At the lower end of a prosthetic ankle's actuator, this part joins the piston rod to a pin in the foot. With the pin's axis as datum, the 12.7 mm rod, chamfered by 0.4 mm, ends 8 mm above it, square to the rod's axis, and has an M8 × 1 thread 11 mm deep.

The pin is 5.96 mm thick and turns in bushes in a fork, so it must stay fixed in this part. At the middle of its length it has a flat for a set screw, 4 mm long and 2.6 mm from its axis. The fork is 11.4 mm wide inside, its ears have a 6 mm radius round the pin, and it is closed 8.5 mm behind the pin. The rod swings by 27° in it, pushes with up to 3.3 kN and pulls with about 0.5 kN. Sweat and floor dust reach it. The yearly need is five.

Push is the large load, so the rod's end face should take it and the thread only the pull. A shoulder of 12.66 mm round an M8 × 1 stud does that: 3296 N on the 60 mm² inside the rod's chamfer is 55 MPa. The stud is 9.5 mm long, with a relief at its root so that the shoulder seats.

I turn it from 303 stainless, which stands sweat and cuts easily. The lower end is a ball of 7.5 mm radius, which clears the closed end of the fork by 1 mm at every angle of swing. Two milled flats make it 11 mm wide, 0.2 mm clear of each ear. They run up to 7 mm above the pin, past the ears' 6 mm radius.

The pin bears on the 6 mm bore with 3296 / (6 × 11) = 50 MPa. An M3 hole from the front takes a set screw that holds the pin by its flat.

The model, in CadQuery:

```python
"""Rod eye."""

import cadquery as cq

PIN_D = 6
RUNNING = 0.04  # play on a diameter, taken off the shaft
ROD_D = 12.7
NECK_L = 8
STUD_D = 8
STUD_L = 9.5
BALL_R = 7.5
EYE_W = 11
EYE_FLAT_Z = 7

neck, stud, top = (ROD_D - RUNNING) / 2, STUD_D / 2, NECK_L + STUD_L

eye = (
    cq.Workplane("XZ")
    .polyline([
        (0, 0),
        (neck, 0),
        (neck, NECK_L),
        (stud - 0.8, NECK_L),
        (stud - 0.8, NECK_L + 1.5),
        (stud, NECK_L + 1.5),
        (stud, top - 0.7),
        (stud - 0.7, top),
        (0, top),
    ])
    .close()
    .revolve(360, (0, 0), (0, 1))
    .union(cq.Workplane("XY").sphere(BALL_R))
)

cheeks = (
    cq.Workplane("XY", origin=(0, 0, EYE_FLAT_Z - 10))
    .pushPoints([(side * (EYE_W / 2 + 2), 0) for side in (-1, 1)])
    .box(4, 20, 20)
)
eye = eye.cut(cheeks)

pin_hole = cq.Workplane("YZ").circle(PIN_D / 2).extrude(EYE_W, both=True)
eye = (
    eye.cut(pin_hole)
    .edges("%CIRCLE")
    .edges(cq.selectors.RadiusNthSelector(0))
    .chamfer(0.3)
)

eye = eye.cut(cq.Workplane("XZ").circle(3 / 2).extrude(BALL_R + 1))

result = eye
```
